Inside the hull of a tracked firefighting robot, the hood and an equipment shelf need seats on the flat side walls. Each seat takes one M6 screw from above, 24 mm from the wall; the hood is 4 mm thick, the shelf 6 mm, and both have 7.5 mm holes. Behind the shelf's seats the wall is pierced: an M8 thread for a spray pipe's clamp comes through at the front edge of each front seat, and each rear seat lies across vent slots 14 mm high. Hood and loaded shelf each put about 9 kg on a seat, shaken at up to 5 g on rubble. Nobody can hold a nut underneath once the hood is on. We need 420 a year, all alike.

The screw has to find its own thread, so the seat is thick enough to be tapped: 6 mm of S235 gives an M6 screw six turns.

It is a laser-cut strip, 70 mm wide, with one bend of 8 mm inside radius. The level leg reaches 45 mm from the wall and carries the thread at 24 mm. The other leg runs 46 mm down the wall. That gives the welder a long flat face, and it spreads the screw's moment over the leg's height; a flat tab would have only its 6 mm edge there.

At 5 g each seat carries 9 × 9.81 × 5 = 440 N, 18 mm from the upright leg. Over a section of 70 × 6 mm that is 19 MPa, so thread depth sets the thickness, not strength. At the shelf's front seats the M8 thread is tapped first and the seat's front edge is left unwelded, as it overlaps the hole by 2.6 mm and a bead would fill it. At the rear seats the weld skips the slots. That leaves 15 mm on each upright edge, and with a 3 mm throat these two runs alone carry the 440 N, 24 mm from the wall, at 440 × 24 / (2 × 3 × 15² / 6) = 47 MPa. One shape serves hood and shelf.

The model, in FreeCAD:

```python
"""Angle cleat."""

import FreeCAD as App
import Part
from FreeCAD import Vector
from math import cos, radians, sin

CLEAT_L, CLEAT_T, CLEAT_HOLE = 40, 6, 24


def bent_strip(length, height, t, r, width):
    x = -width / 2
    y, z = t + r, -r  # centre of the bend

    def bend(radius):
        middle = Vector(x, y - radius * cos(radians(45)), z + radius * sin(radians(45)))
        return Part.Arc(Vector(x, y, z + radius), middle, Vector(x, y - radius, z)).toShape()

    outer = [Vector(x, length, t), Vector(x, y, t), Vector(x, 0, z), Vector(x, 0, -height)]
    inner = [Vector(x, length, 0), Vector(x, y, 0), Vector(x, t, z), Vector(x, t, -height)]
    section = Part.Wire([
        Part.makeLine(outer[0], outer[1]),
        bend(r + t),
        Part.makeLine(outer[2], outer[3]),
        Part.makeLine(outer[3], inner[3]),
        Part.makeLine(inner[3], inner[2]),
        bend(r),
        Part.makeLine(inner[1], inner[0]),
        Part.makeLine(inner[0], outer[0]),
    ])
    return Part.Face(section).extrude(Vector(width, 0, 0))


cleat = bent_strip(CLEAT_L + 5, CLEAT_L, CLEAT_T, 8, 70)
cleat = cleat.cut(Part.makeCylinder(6 / 2, CLEAT_T + 2, Vector(0, CLEAT_HOLE, -1)))

result = cleat
Part.show(result)
```
